We need the large gear that drives the hollow reducer in a robot's vertical joint. Heights count upward from the end face of the reducer's input hub. That hub is 80 mm across, with a 52 mm bore and six M4 threads on a 69 mm circle.

The driving pinion has 22 teeth, module 1.5, 20°. Its axis is 75 mm away, and its full teeth run from 12 to 27 mm. It brings 4.9 N m continuously and 14.7 N m at peak. This gear turns at up to 1,000 rpm.

A fixed cable tube, 45 mm across, passes through the middle. A 45 × 58 × 7 mm ball bearing on that tube steadies the gear, with its upper face at 26 mm. The surrounding room is 124 mm across, ends 32 mm up and is full of grease. Yearly need: 1,000.

A centre distance of 75 mm at module 1.5 means 100 teeth in all, so this gear has 78. The tips reach 120 mm and leave 2 mm to the room's wall.

The peak tooth force is 14.7 N m/16.5 mm = 890 N. Over the 14 mm face that gives a contact stress of about 750 MPa, so the gear is case-hardening steel: turned, drilled, hobbed and hardened. The teeth lie from 12 to 26 mm, inside the pinion's full width. Below them the body narrows to 80 mm, like the hub.

A 3 mm spigot centres the gear in the hub's 52 mm bore. At the top a seat with a shoulder takes the bearing's outer ring as a press fit. Spigot and seat are ground after hardening, since both set how true the gear runs. The 48 mm bore clears the tube by 1.5 mm. Six screws pass the full 26 mm, and their 4 mm heads stay under the room's roof.

The part in build123d (millimetres):

```python
"""J1 centre gear."""

import math
from dataclasses import dataclass
from build123d import *

LEAD_IN = 0.6  # chamfer at the mouth of a seat
PLAY = 0.04  # a pilot is so much under its seat
TIGHT = 0.015
PITCH = {3: 0.5, 4: 0.7, 5: 0.8, 6: 1, 8: 1.25, 10: 1.5, 12: 1.75, 14: 2}
CLEAR = {3: 3.4, 4: 4.5, 5: 5.5, 6: 6.6, 8: 9, 10: 11, 12: 13.5, 14: 15.5}


def sin(degrees):
    return math.sin(math.radians(degrees))


def cos(degrees):
    return math.cos(math.radians(degrees))


def top(z, x=0, y=0):
    return Plane((x, y, z), (1, 0, 0), (0, 0, 1))


def ring(circle, count, start=0):
    """Spots evenly spaced on a bolt circle of that diameter."""
    return tuple((circle / 2 * cos(start + 360 * k / count), circle / 2 * sin(start + 360 * k / count)) for k in range(count))


@dataclass(frozen=True)
class Holes:
    """Holes sunk into a face. kind: "flat" (counterbore), "drilled" (through), "tapped" or "reamed" (blind), "tapped through" or "reamed through"."""
    face: Plane
    spots: tuple
    d: float
    depth: float
    kind: str = "drilled"
    fine: float = 0  # pitch of a fine thread

    @property
    def pitch(self):
        return self.fine or PITCH[self.d]

    @property
    def core(self):
        """Tap drill."""
        return round(self.d - self.pitch + 0.001, 1)

    @property
    def drill_depth(self):
        return self.depth + 2 * self.pitch

    def places(self, lift=0):
        return [self.face.location * Pos(u, v, lift) for u, v in self.spots]

    def threads(self):
        return [{"male": False, "d": self.d, "pitch": self.pitch, "from": list(p.position), "to": list(q.position)}
                for p, q in zip(self.places(), self.places(-self.depth))]


def clear(face, spots, size, depth):
    return Holes(face, spots, CLEAR[size], depth)


def turn(profile, face=Plane.XY, mode=Mode.ADD):
    """Revolves a profile of (radius, height) about the normal of a face."""
    with BuildSketch(Plane(face.origin, face.x_dir, -face.y_dir)) as half:
        Polygon(*profile, align=None)
    revolve(half.sketch, Axis(face.origin, face.z_dir), mode=mode)


def drill(*patterns):
    tools = []
    for holes in patterns:
        profile = [(0, 0), (holes.d / 2, 0), (holes.d / 2, -holes.depth), (0, -holes.depth)]
        if holes.kind == "tapped":  # the tap drill runs on below the thread and ends in its point
            profile[3:] = [(holes.core / 2, -holes.depth), (holes.core / 2, -holes.drill_depth), (0, -holes.drill_depth - 0.18 * holes.core)]
        with BuildPart(mode=Mode.PRIVATE) as tool:
            turn(profile)
        tools += [place * tool.part.solid() for place in holes.places()]
    add(tools, mode=Mode.SUBTRACT)


def pad(sketch, face, height, draft=0, mode=Mode.ADD):
    """Extrudes a flat sketch from a face; a negative height goes into it."""
    for one in (face * sketch).faces():
        if height * one.normal_at().dot(face.z_dir) < 0:
            one = -one
        extrude(one, amount=abs(height), taper=draft, mode=mode)


def spool(outside, inside):
    """The profile of a turned piece from two lists of (diameter, z), both in rising z."""
    return [(d / 2, z) for d, z in (*outside, *reversed(inside))]


J1_HUB_D, J1_HUB_BORE, J1_HUB_Z = 80, 52, (165, 197)
J1_HUB_TAPS = Holes(top(J1_HUB_Z[1]), ring(69, 6), 4, 12, "tapped through")
BIG_BEARING = (45, 58, 7)
MODULE = 1.5
WHEEL_TEETH = 78
WHEEL_Z, WHEEL_BORE, BACKLASH = (12, 26), 48, 0.1  # above the reducer's input hub


def gear_outline(teeth, module, backlash):
    """Involute teeth of 20 degrees, one of them on +X."""
    pitch_r = module * teeth / 2
    base_r, root_r, tip_r = pitch_r * cos(20), pitch_r - 1.25 * module, pitch_r + module
    involute = lambda r: math.degrees(math.sqrt((r / base_r) ** 2 - 1) - math.acos(base_r / r)) if r > base_r else 0
    half = lambda r: 90 / teeth - math.degrees(backlash / 2 / pitch_r) + involute(pitch_r) - involute(r)
    at = lambda r, a: (r * cos(a), r * sin(a))
    start, edges = max(root_r, base_r), []
    for k in range(teeth):
        mid = 360 * k / teeth
        for side in (-1, 1):
            edges.append(Edge.make_three_point_arc(*(at(r, mid + side * half(r)) for r in (start, (start + tip_r) / 2, tip_r))))
            if start > root_r:
                edges.append(Edge.make_line(at(root_r, mid + side * half(start)), at(start, mid + side * half(start))))
        edges.append(Edge.make_three_point_arc(*(at(tip_r, mid + side * half(tip_r)) for side in (-1, 0, 1))))
        edges.append(Edge.make_three_point_arc(*(at(root_r, a) for a in (mid + half(start), mid + 180 / teeth, mid + 360 / teeth - half(start)))))
    return Face(Wire(edges))


def lathe(shape):
    turn(spool(*shape))


def cut_teeth(teeth, z0, z1):
    with BuildPart(mode=Mode.PRIVATE) as gaps:
        turn([(0, z0), (MODULE * teeth, z0), (MODULE * teeth, z1), (0, z1)])
        pad(gear_outline(teeth, MODULE, BACKLASH), top(z0), z1 - z0, mode=Mode.SUBTRACT)
    add(gaps.part, mode=Mode.SUBTRACT)


def wheel_blank(stock=0):
    (low, high), tip, spigot, seat = WHEEL_Z, MODULE * (WHEEL_TEETH + 2), J1_HUB_BORE - PLAY + 2 * stock, BIG_BEARING[1] - TIGHT - 2 * stock
    return ([(spigot - 0.6, -3), (spigot, -2.7), (spigot, 0), (J1_HUB_D, 0), (J1_HUB_D, low), (tip, low), (tip, high)],
            [(WHEEL_BORE, -3), (WHEEL_BORE, high - BIG_BEARING[2] - 1), (54, high - BIG_BEARING[2] - 1), (54, high - BIG_BEARING[2]),
             (seat, high - BIG_BEARING[2]), (seat, high - LEAD_IN - stock), (BIG_BEARING[1] + 2 * LEAD_IN, high)])


WHEEL_BOLTS = clear(top(WHEEL_Z[1]), J1_HUB_TAPS.spots, 4, WHEEL_Z[1])

with BuildPart() as wheel:
    lathe(wheel_blank())
    cut_teeth(WHEEL_TEETH, *WHEEL_Z)
    drill(WHEEL_BOLTS)

result = wheel.part
```
